A robot arm stands on a trolley's 2 mm deck sheet, and this part beneath the sheet must carry the arm's forces into the trolley's frame. From the arm's vertical axis as datum, the arm's foot has four M6 x 25 bolts on a 132 mm circle at 45°, which reach 8.4 mm below the sheet, and takes two 6 mm locating pins at x = ±70 mm; the frame offers four M10 bolts from below at x and y = ±75 mm, and its pads can be set up to 15 mm under the sheet. The arm tips and twists the foot with up to 107 N·m, the air is warm and wet, and 300 are needed a year.

Both sets of bolts need thread: the M10 bolts end under the deck, where no nut can be held. A plain steel plate, 180 mm square and 10 mm thick, gives the M6 bolts all of their 8.4 mm, or 1.4 diameters, and the M10 bolts a full diameter.

The loads are modest. Tipping along a diagonal puts 107 / 0.132 = 811 N on an M6 bolt. If the pins alone took the twist, each would carry 107 / 0.14 = 764 N, or 27 MPa in shear. They are pressed into reamed holes.

The outline leaves 15 mm from the M10 centres to the edge, with 12 mm corner radii. It is laser-cut, drilled and tapped, then zinc-plated against the damp. The pin holes are reamed after plating: a laser edge is no fit for a pin, and 8 µm of zinc on the wall would take 16 µm off a bore whose H7 tolerance is 12 µm.

The part in OpenSCAD (millimetres):

```openscad
// Backing plate.

$fn = 96;

BOLT_PCD = 132;
BASE_PIN_X = 70;
BASE_PIN_D = 6;
BACKING = 180;
BACKING_T = 10;
FRAME_BOLTS = 150;
CORNER_R = 12;
eps = 0.01;

POCKET_ANGLES = [45, 135, 225, 315];  // the bolts of the arm's foot

module through_hole(d) {
    translate([0, 0, -eps])
        cylinder(d = d, h = BACKING_T + 2 * eps);
}

// Four M10 take the bolts of the trolley's frame from below, so that the arm's moment doesn't pass through the deck's sheet.
module backing_holes() {
    for (x = [-1, 1], y = [-1, 1])
        translate([x * FRAME_BOLTS / 2, y * FRAME_BOLTS / 2, 0])
            through_hole(10);

    for (a = POCKET_ANGLES)
        rotate([0, 0, a])
            translate([BOLT_PCD / 2, 0, 0])
                through_hole(6);

    for (x = [-BASE_PIN_X, BASE_PIN_X])
        translate([x, 0, 0])
            through_hole(BASE_PIN_D);
}

difference() {
    linear_extrude(height = BACKING_T)
        offset(r = CORNER_R)
            square(BACKING - 2 * CORNER_R, center = true);
    backing_holes();
}
```
